A robot's upper arm has a hollow outer cover, open towards the joints. Close that side, and keep fingers out of the gaps at shoulder and elbow.

Axes: shoulder at (x, z) = (0, 0), elbow at (0, 205), y along both.

- Cover: rim at y = -5, wall 2. Its outside is a belt round circles (x, z, radius) (14,2,49), (-74,105,160), (0,205,60.5) and a hollow (-48,105,40), plus a disc of radius 65.5 at the shoulder.
- Metal arm: flat at y = -10. M3 cap screws, heads 5.5 x 3, go through you and it into the cover at (20,85), (52,72), (20,125), (52,138).
- Neighbouring links: faces at y = 10, round ends 120 mm across at the shoulder, 106 at the elbow. The shoulder link's face runs on behind its round end: with the arm 70 degrees back, its limit, you pass over that face out to more than 100 mm from the axis. So does the elbow link's: with the elbow 45 degrees back, its limit, you pass over it out to nearly 80 mm from the elbow's axis.
- Reducers, 90 and 80 across, pass through on the axes.
- 3 mm setting pins enter at (34.6,34.6) and (31.1,173.9).

No load but touch. 150 a year.

Between the cover's rim and the next link lie 15 mm, enough for a finger. I fill most of that with two rings standing on the liner, 120 and 106 mm across to match the links' round ends. They stop at y = 9, so 1 mm remains to run in.

The rings alone are not enough. With the arm 70 degrees back, the liner covers the shoulder link's face more than 40 mm beyond the ring, and there the 15 mm would stay open to a finger. With the elbow 45 degrees back, the same would hold for some 25 mm beyond the elbow ring. A plain 2 mm sheet is also too limp: the shoulder ring's far edge hangs 146 mm beyond the screws, and the first 26 mm of that would be bare sheet, 92 wide and 2 thick (I = 61 mm4, E = 1700 MPa). From that strip alone, 1 N at the edge would move it (146³ - 120³) / (3 x 1700 x 61) = 4.4 mm, so a touch would make the ring rub. So two walls, 2 mm thick and also up to y = 9, join the rings along both sides of the limb, 9 mm inside the cover's outside, where they clear the cable tie round the shoulder link. They close the gap but for a groove 9 mm deep, and cut the 4.4 mm to about 0.1.

But the shoulder ring itself also twists, as some 270 degrees of it stay free. On a 2 mm sheet its section would be 30 mm of 2 mm wall (J = 30 x 2³ / 3 = 80 mm4, G = 600 MPa), so at a radius of 58 mm 1 N would move its far edge by about 0.22 x 58³ / (600 x 80) = 0.9 mm, where 0.22 is the factor for that arc. And the screws hold the walls only through the sheet between them, which at 2 mm would give up to 0.5 mm more. So inside both rings and between the walls the sheet is 5 mm thick, up to y = -2. That raises J to about 450 mm4 and leaves about 0.2 mm of the 0.9. Round the screws the sheet is (5 / 2)³ = 16 times as stiff, which leaves 0.03 mm of the 0.5. In all, 1 N moves the ring's edge by about 0.3 mm, so a touch doesn't close the 1 mm. From some 3 N on, the ring still rubs.

The sheet follows the cover's inside with 0.4 mm of gap, so it drops in after painting. Outside the rings and walls it is 2 mm thick. Holes of 94 and 84 mm clear the reducers by 2 mm all round, and 7 mm holes let the setting pins in.

Four round posts reach back to the metal arm at y = -10. Each has a 6.4 mm well with a 2 mm floor, in which the screw's head ends 3 mm below the surface.

Rings, walls, posts and sheet in one piece suit powder printing in PA12. It needs no mould, which 150 a year would hardly repay, and the part carries nothing.

CAD program (build123d, mm):

```python
"""Arm liner. Closes the upper arm's inner side; its two rings, and the walls that join them, fill the joint gaps."""

import math
from dataclasses import dataclass
from build123d import *

SHOULDER_HEIGHT, SHOULDER_OFFSET = 283, 55
UPPER_ARM, ELBOW_OFFSET = 205, 55
MASTER_PIN = 3
SHOULDER_MASTER = (49, 45)
ELBOW_MASTER = (44, -45)


@dataclass(frozen=True)
class Motor:
    """The motor end of a joint. The reducer's seat is z = 0, and the motor lies below it."""
    stator: float
    stack: float
    stator_bore: float
    air_gap: float
    rotor_bore: float
    slots: int
    brake: float
    board: float
    generator_top: float
    output_face: float
    mouths: tuple  # of the drive board's sockets: radius, angle

    case = property(lambda m: m.stator + 12)
    register = property(lambda m: m.stator + 1)  # the housing's mouth, which centres the end cap
    seat = property(lambda m: m.board + 1)  # in the link: the finished unit passes it, board first
    post_circle = property(lambda m: m.stator + 6)
    brake_circle = property(lambda m: m.brake - 6)
    lead_circle = property(lambda m: m.stator + 4.6)
    end = property(lambda m: STACK_TOP - m.stack - 8)
    cap = property(lambda m: m.end - CAP_FLANGE)
    tail = property(lambda m: m.board_seat + MOTOR_CARRIER + TUBE_BEARING[2])
    board_seat = property(lambda m: m.cap - PILLAR)
    sockets = property(lambda m: dict(zip(DRIVE_SOCKETS, m.mouths)))


@dataclass(frozen=True)
class Gear:
    """A hat-type strain wave reducer with its crossed roller bearing."""
    size: int
    outside: float
    spline: float
    output_circle: float
    pilot: float
    ring_top: float
    top: float
    screws: int
    reduction: int
    motor: Motor

    circle = property(lambda g: g.outside - 6)
    spigot = property(lambda g: g.spline + 2)  # the bore of the flexspline's rigid flange
    ratio = property(lambda g: g.reduction + 1)  # with the flexspline held


LARGE = Motor(stator=50, stack=14, stator_bore=35, air_gap=0.6, rotor_bore=26, slots=18, brake=48, board=67, generator_top=24.5, output_face=33,
              mouths=((22.5, 265), (30.5, 163), (30, 0), (31.5, 215), (31, 123)))
GEAR_17 = Gear(size=17, outside=80, spline=60, output_circle=54, pilot=42, ring_top=19, top=26.5, screws=12, reduction=120, motor=LARGE)
GEAR_20 = Gear(size=20, outside=90, spline=70, output_circle=62, pilot=50, ring_top=24, top=29, screws=12, reduction=120, motor=LARGE)
HOUSING_FLANGE = 6.5
STACK_TOP = -10.5
CAP_FLANGE = 2
TUBE_BEARING = (9, 14, 4.5)  # 679-2RS behind the shaft's tail: it centres the joint's encoder disc, and its seals keep the reducer's grease in
PILLAR = 21
MOTOR_CARRIER = 7
DRIVE_SOCKETS = {"inner": "J1", "outer": "J2", "motor": "J3", "brake": "J4", "branch": "J5"}
PEDESTAL_TOP = 59
PEDESTAL_HEIGHT = 161.5
BAND = 10
GAP = 1
TURNTABLE_TOP = PEDESTAL_HEIGHT + GAP + BAND
WALL = 2
CHEEK_FACE, BRACKET_FACE = 10, 13.5
PITCH_SEAT = BRACKET_FACE - HOUSING_FLANGE
FOREARM_RADIUS, ELBOW_DISC_FACE = 51, 94


@dataclass(frozen=True)
class Neck:
    """A link that leads from a roll axis to a pitch axis, drawn about the pitch axis."""
    offset: float
    disc: float  # z of the roll joint's disc
    collar: float  # z of the collar's deck
    radius: float
    screws: tuple
    gear: Gear
    rows: tuple  # sections of the cover: z, front x, back x, depth, fullness
    rib_height: float
    ribs: tuple  # of the bracket: the foot's x from the roll axis, then arcs (x, z, radius)
    on_rib: tuple  # which of the screws pass through a rib

    way = property(lambda n: -math.copysign(1, n.disc))  # from the disc toward the pitch axis


SHOULDER = Neck(SHOULDER_OFFSET, TURNTABLE_TOP - SHOULDER_HEIGHT, -85, PEDESTAL_TOP, ((19, -71.5), (91, -71.5), (58, -37)), GEAR_20,
                ((-88, -3.7, 113.7, 58.7, 2), (-78, -8, 111, 60, 2.1), (-67, -16, 106, 62, 2.3), (-56, -29, 100, 67, 2.6),
                 (-45, -42, 94, 72, 3), (-32, -52, 86, 76, 3.4), (-17, -58, 78, 78, 3.8), (0, -60, 69, 79, 4.2)),
                18, ((-24, (23, -95, 12), (7, -42, 6), (15, -98, -12)), (24, (63, -66, 20), (69, -30, 3), (61, -21.5, -5.5), (44.7, -14, 6), (59, -68, -12))), (True, False, True))
ELBOW = Neck(ELBOW_OFFSET, ELBOW_DISC_FACE, 79, FOREARM_RADIUS, ((30, 66.5), (80, 66.5), (60, 34)), GEAR_17,
             ((82, 4.3, 105.7, 50.7, 2), (72, 2, 103, 53, 2.1), (62, -4, 99, 57, 2.3), (51, -20, 93, 63, 2.6),
              (40, -36, 86, 69, 3), (28, -46, 79, 74, 3.4), (15, -51, 71, 77, 3.9), (0, -53, 62, 79, 4.4)),
             13, ((-30, (20, 70, 16), (4, 41, 5), (11, 69, -12)), (30, (66, 74, 21), (46, 12, 5), (63, 75, -13))), (True, True, True))
ARM_RIM = -5
LINER_INSET, LINER_FLOOR = 9, -2  # from the cover's outside to the liner's walls; y of the thick sheet between them and inside the rings
DOME_RADIUS = 65.5
ARM_OUTLINE = ((14, 2, 49), (-74, 105, 160), (0, UPPER_ARM, 60.5), (-48, 105, -40))  # arcs: x, z, radius (hollow if negative)
ARM_PLATE_FACE = PITCH_SEAT - LARGE.output_face
ARM_END = 11
ARM_DEPTH = 24
ARM_SKIN = 3
ARM_PLATE_BACK = ARM_PLATE_FACE - ARM_END
ARM_LID_SEAT = ARM_PLATE_BACK + ARM_DEPTH
ARM_LID_FACE = ARM_LID_SEAT + ARM_SKIN
ARM_SCREWS = ((20, 85), (52, 72), (20, 125), (52, 138))
CUT = Mode.SUBTRACT
CLEARANCE = {2: 2.4, 2.5: 2.9, 3: 3.4, 4: 4.5, 5: 5.5, 6: 6.6}


def side(y):
    """The plane of x and z at y. It faces -y."""
    return Plane.XZ.offset(-y)


def polar(radius, angle):
    return radius * math.cos(math.radians(angle)), radius * math.sin(math.radians(angle))


def belt(arcs, inset=0):
    """The outline that runs anticlockwise round circles (x, y, radius) as a belt does; a negative radius is a hollow."""
    arcs = [(Vector(x, y), radius - inset) for x, y, radius in arcs]
    normals = [math.atan2((b - a).Y, (b - a).X) - math.acos((ra - rb) / (b - a).length) for (a, ra), (b, rb) in zip(arcs, arcs[1:] + arcs[:1])]

    def on(k, angle):
        return arcs[k][0] + Vector(math.cos(angle), math.sin(angle)) * arcs[k][1]

    with BuildSketch() as sketch:
        with BuildLine():
            for k, (_, radius) in enumerate(arcs):
                a, b = normals[k - 1], normals[k]
                Line(on(k - 1, a), on(k, a))
                if radius:
                    ThreePointArc(on(k, a), on(k, a + ((b - a) % math.tau - math.tau * (radius < 0)) / 2), on(k, b))
        make_face()
    return sketch.sketch


def across(diameter, y0, y1, spots=((0, 0),), mode=Mode.ADD):
    """Rounds along y."""
    with Locations(*[(x, (y0 + y1) / 2, z) for x, z in spots]):
        Cylinder(diameter / 2, abs(y1 - y0), rotation=(90, 0, 0), mode=mode)


ARM_MASTERS = [polar(*SHOULDER_MASTER), tuple(Vector(polar(*ELBOW_MASTER)) + (0, UPPER_ARM))[:2]]

with BuildPart() as liner:
    extrude(side(ARM_RIM) * belt(ARM_OUTLINE, WALL + 0.4), WALL)
    across(2 * (DOME_RADIUS - WALL - 0.4), ARM_RIM, ARM_RIM - WALL)
    # the walls along the limb; the rings take over at both ends
    extrude(side(CHEEK_FACE - 1) * belt(ARM_OUTLINE, LINER_INSET), CHEEK_FACE - 1 - ARM_RIM)
    extrude(side(CHEEK_FACE) * belt(ARM_OUTLINE, LINER_INSET + WALL), CHEEK_FACE - LINER_FLOOR, mode=CUT)
    for neck, z in ((SHOULDER, 0), (ELBOW, UPPER_ARM)):
        ring = -2 * neck.rows[-1][1]
        across(ring, ARM_RIM, CHEEK_FACE - 1, [(0, z)])
        across(ring - 2 * WALL, LINER_FLOOR, CHEEK_FACE, [(0, z)], CUT)
        across(neck.gear.outside + 4, LINER_FLOOR, ARM_RIM - WALL, [(0, z)], CUT)
    across(MASTER_PIN + 4, LINER_FLOOR, ARM_RIM - WALL, ARM_MASTERS, CUT)
    across(10, ARM_RIM, ARM_LID_FACE, ARM_SCREWS)
    across(6.4, LINER_FLOOR, ARM_LID_FACE + WALL, ARM_SCREWS, CUT)
    across(CLEARANCE[3], ARM_RIM, ARM_LID_FACE, ARM_SCREWS, CUT)

result = liner.part
```
